A drone's battery tray is 3 mm sheet, and a robot arm hangs under it. I need a beam to run beneath the tray on each side of the arm's first joint and stop the sheet from flexing. Measure along the beam from that joint's axis. M5 bolts come down through the tray at -50, 50 and 145 mm. The first two also carry the arm's base plate below the beam, on 10 mm round spacers. The beam's centre line is 52 mm to the side of the joint's axis, and the joint's cover, 59 mm in diameter, stands up between the two beams. With the arm stretched out, one bolt pulls or pushes up to 470 N. Ten pieces a year.

Bending stiffness for little weight points to a box tube on edge: 6061, 25.4 wide, 38.1 high, 1.6 mm wall. Its inner face clears the joint's cover by 9.8 mm.

Suppose the tray gave no help at all. Then 470 N acts over the 95 mm between the bolts at 50 and 145, which is 45 N m. Over about 1,640 mm³ at a drilled section that is 27 MPa.

The bolts are the real problem, because an M5 drawn tight would squeeze the thin walls together. So the lower wall has 5.5 mm holes and the upper wall 8 mm ones. A 7.94 mm sleeve drops in from above, stands on the lower wall and takes the clamping force.

The beam is 226 mm long and ends 16 and 15 mm past the outer holes. It is sawn and jig-drilled, with no welding.

The part in FreeCAD (millimetres):

```python
"""Tray beam."""

import FreeCAD as App
import Part
from FreeCAD import Vector

TUBE_WALL = 1.6
CLEAR = {2.5: 2.9, 3: 3.4, 4: 4.5, 5: 5.5, 6: 6.6}
SLEEVE_HOLE = 8
BEAM_W = 25.4
BEAM_H = 38.1
BEAM_FROM = -66
BEAM_L = 226
ARM_BOLT = 50
BEAM_END_BOLT = 145
FLIP = App.Placement(Vector(0, 0, 0), App.Rotation(Vector(1, 0, 0), 180))


def opposite(x, y):
    return [(x, y), (-x, -y)]


def holes(shape, points, d, depth=None, face=App.Placement()):
    """Holes into a face; without a depth they go right through."""
    for x, y in points:
        tool = Part.makeCylinder(d / 2, depth or 400, Vector(x, y, -(depth or 200)))
        shape = shape.cut(tool.transformed(face.toMatrix()))
    return shape


BEAM_HOLES = [*opposite(ARM_BOLT, 0), (BEAM_END_BOLT, 0)]


def box_section(width, height, start, length):
    inner_w = width - 2 * TUBE_WALL
    inner_h = height - 2 * TUBE_WALL
    outer = Part.makeBox(length, width, height, Vector(start, -width / 2, -height / 2))
    inner = Part.makeBox(length, inner_w, inner_h, Vector(start, -inner_w / 2, -inner_h / 2))
    return outer.cut(inner)


beam = box_section(BEAM_W, BEAM_H, BEAM_FROM, BEAM_L)
beam = holes(beam, BEAM_HOLES, CLEAR[5])
beam = holes(beam, BEAM_HOLES, SLEEVE_HOLE, BEAM_H, FLIP)

result = beam
Part.show(result)
```
